- Hides the rods in the front of a robot's waist.
- Datum: centre of the pelvis; x left, y back, z up, mm.
- It is screwed to two solid blocks, each 61.7 wide with its front at y −28.8 and its upright edges rounded to radius 4. The lower one ends at z 46, and the upper one starts at z 80.
- Four 2.9 mm screws enter from the sides at x ±33, y −21, z 37 and 113.
- Above, a cover plate starts at z 127.3 with its front face at y −38; the shell should run flush with it.
- Below, the pelvis reaches z 21.
- The back is covered by another part, and the shell must come off forward.
- No load except a hand's push. Room temperature, 5 a year.

Because the shell has to come off forward, it is a half tube that ends at y 0. Its two sides slip over the blocks with 0.15 mm to spare on each. The front stands at y −38, flush with the plate above, which leaves about 7 mm of air before the blocks.

It runs from z 27 to 127. That is 0.3 mm short of the upper plate and 6 mm clear of the pelvis. The wall is 2 mm, and the front corners are bevelled and blended, which stiffens the long flat front.

All four screws sit in the sides, so from the front only the edges of their pan heads show, which stand out about 2.4 mm. Their holes are 3.4 mm for a 2.9 mm screw, and the spare room takes up small errors between the two blocks.

The section is the same all the way up. I print it upright in PLA without support, on a brim that keeps the narrow edge from lifting.

The part in FreeCAD (millimetres):

```python
"""Belly shell."""

import FreeCAD as App
import Part
from FreeCAD import Vector

WALL = 2
CLEAR_M3 = 3.4
BELLY_HALF = 33
BELLY_FRONT = -38
BELLY_SHELL = (27, 127)
BELLY_SCREW_Y = -21
BELLY_SCREW_Z = (37, 113)
BELLY_CORNER = 10

# The middle of the face under each screw's head, and the way out of the shell
BELLY_SCREWS = [(Vector(s * BELLY_HALF, BELLY_SCREW_Y, z), Vector(s, 0, 0))
                for z in BELLY_SCREW_Z for s in (1, -1)]


def faceted(inset=0):
    """The front half of a rectangular body with chamfered corners, all upright edges blended."""
    half, front = BELLY_HALF - inset, BELLY_FRONT + inset
    c = BELLY_CORNER - 0.586 * inset
    bottom, top = BELLY_SHELL
    points = [(half, 0), (-half, 0), (-half, front + c), (c - half, front),
              (half - c, front), (half, front + c), (half, 0)]
    profile = Part.Face(Part.makePolygon([Vector(x, y, bottom) for x, y in points]))
    body = profile.extrude(Vector(0, 0, top - bottom))
    corners = [e for e in body.Edges
               if e.BoundBox.ZLength > 1 and e.CenterOfMass.y < -1]
    return body.makeFillet(0.7 * BELLY_CORNER - inset, corners)


def passes(places, depth, d=CLEAR_M3):
    """Clearance holes."""
    return [Part.makeCylinder(d / 2, depth + 0.5, p + up * 0.5, up * -1) for p, up in places]


shell = faceted().cut(faceted(WALL))
for hole in passes(BELLY_SCREWS, WALL + 1):
    shell = shell.cut(hole)

result = shell
Part.show(result)
```
